A line follower needs a carrier for its row of floor sensors, held low in front of the steered wheel. Coordinates start at the steering axis, with x to the rear. Two ribs of 3 mm polystyrene sheet come down on the carrier's top at y = ±36.5; their lower edges run from x = -105 back to -62. A circuit board hangs 7 mm below it from M3 screws at (-96.5, ±51). The board's sensors, 7 mm square, lie in an arc from (-117, ±5) to (-104, ±43), and the carrier should shield them from bumps. Board and sensors weigh about 30 g. Keep behind x = -145 and within y = ±80. The club orders two robots a year, one carrier in each.

The load is only about 0.3 N, so joining and shielding decide the shape. HIPS sheet of 3 mm cements to the ribs and is routed top up, with the grooves in the same setting as the outline.

The grooves, 3.2 wide and 1 deep, run out through the rear edge at x = -74.5, because the ribs continue behind it. The front edge is at x = -128.5, about 8 mm ahead of the foremost sensors, so the plate meets a wall or table leg first. Its corners sweep back on a 68 mm radius, roughly as the sensor row does, and end in 16 mm corners that slide off an edge.

A width of 116 mm leaves 7 mm of sheet outside each screw's centre. The screw holes are 3.2 mm. Three more holes of 4 mm stay empty.

The part in CadQuery (millimetres):

```python
"""Sensor plate."""

import math
import cadquery as cq

SHEET = 3
GROOVE_W, GROOVE_DEPTH = 3.2, 1  # housed and glued joints
M3_HOLE = 3.2
RIB_Y = 36.5
RIB_TOE = -105
PLATE_FRONT, PLATE_REAR, PLATE_HALF = -128.5, -74.5, 58
PLATE_FLAT, PLATE_SWEEP_R, PLATE_CORNER_R, PLATE_REAR_R = 11.5, 68, 16, 2
PLATE_SCREWS = [(-96.5, -51), (-96.5, 51)]
PLATE_HOLE, PLATE_HOLES = 4, [(-80, 15), (-80, 0), (-80, -30)]
GROOVE_RUNOUT = 5


def towards(centre, other, radius):
    """The point of a circle that lies toward another point: where two arcs meet without a kink."""
    return cq.Vector(centre) + (cq.Vector(other) - cq.Vector(centre)).normalized() * radius


def grooves(x0, x1, y):
    """A left and a right groove for pieces of sheet that stand from x0 to x1."""
    return (
        cq.Workplane("XY")
        .pushPoints([((x0 + x1) / 2, -y), ((x0 + x1) / 2, y)])
        .slot2D(x1 - x0 + GROOVE_W, GROOVE_W)
        .extrude(-GROOVE_DEPTH)
    )


def plate_outline():
    sweep_at = (PLATE_FRONT + PLATE_SWEEP_R, PLATE_FLAT)
    corner_y = PLATE_HALF - PLATE_CORNER_R
    corner = (sweep_at[0] - math.sqrt((PLATE_SWEEP_R - PLATE_CORNER_R) ** 2 - (corner_y - PLATE_FLAT) ** 2), corner_y)
    meet = towards(sweep_at, corner, PLATE_SWEEP_R)
    return (
        cq.Workplane("XY")
        .moveTo(PLATE_FRONT, -PLATE_FLAT)
        .lineTo(PLATE_FRONT, PLATE_FLAT)
        .tangentArcPoint((meet.x, meet.y), relative=False)
        .tangentArcPoint((corner[0], PLATE_HALF), relative=False)
        .lineTo(PLATE_REAR, PLATE_HALF)
        .lineTo(PLATE_REAR, -PLATE_HALF)
        .lineTo(corner[0], -PLATE_HALF)
        .tangentArcPoint((meet.x, -meet.y), relative=False)
        .tangentArcPoint((PLATE_FRONT, -PLATE_FLAT), relative=False)
        .close()
    )


def plate_grooves():
    return grooves(RIB_TOE, PLATE_REAR + GROOVE_RUNOUT, RIB_Y)


plate = (
    plate_outline()
    .extrude(-SHEET)
    .edges("|Z and >X")
    .fillet(PLATE_REAR_R)
    .pushPoints(PLATE_SCREWS)
    .hole(M3_HOLE)
    .pushPoints(PLATE_HOLES)
    .hole(PLATE_HOLE)
    .cut(plate_grooves())
)

result = plate
```
